Bottles stand on these wires: 47 side by side, 12.7 mm apart, make the deck of one refrigerator shelf. With four shelves each in 2,000 refrigerators, we need 376,000 a year, so keep it simple.

Datum: the middle of the shelf's depth, at the height of your wire's axis. The wire runs front to back over four crosswise rods of 8 mm, at 294 and 98 in front and 98 and 280 behind, and is fixed to each. At the rear it must also form a guard that keeps goods off the back wall, and meet a fifth 8 mm rod, which runs crosswise behind the guard with its axis 31 up. Nothing may stick out past the rods to catch a sleeve. The shelf's outline ends 300 in front and behind.

The worst load is a full 4 kg bottle, 130 across, midway between two rods. The shelf is coated and wiped with ethanol.

A 130 mm bottle stands on about ten wires, so each takes 4 N in the middle of a 196 mm span. That is 196 N mm at most. A 3.5 mm wire has a section modulus of 4.2 mm³ and sees 47 MPa, far below the 235 MPa yield of S235. Mild steel also welds well to the rods.

One bend makes both deck and guard, so the guard needs no extra piece. The wire runs from 298 in front, flush with the first rod, to 290 behind, and turns up there to 35, level with the top of the fifth rod. No end stands proud.

The bend radius is 5 on the axis. It starts 285 behind the middle, so the rod at 280 still meets straight wire and gets a sound weld.

Cut and bent on a wire machine, it takes one stroke after straightening. It is coated with the finished shelf.

CAD program (OpenSCAD, mm):

```openscad
// Shelf wire.

$fn = 96;

SHELF_D = 600;
WIRE = 3.5;
WIRE_BEND = 5;
WIRE_BACK = -290;
GUARD_H = 35;
eps = 0.01;

module shelf_wire() {
    bend_x = WIRE_BACK + WIRE_BEND;

    // run along the shelf
    translate([bend_x - eps, 0, 0])
        rotate([0, 90, 0])
            cylinder(d = WIRE, h = SHELF_D / 2 - 2 - bend_x + eps);

    // bend up at the back
    translate([bend_x, 0, WIRE_BEND])
        rotate([90, 0, 0])
            rotate([0, 0, 180])
                rotate_extrude(angle = 90)
                    translate([WIRE_BEND, 0])
                        circle(d = WIRE);

    // guard
    translate([WIRE_BACK, 0, WIRE_BEND - eps])
        cylinder(d = WIRE, h = GUARD_H - WIRE_BEND + eps);
}

shelf_wire();
```
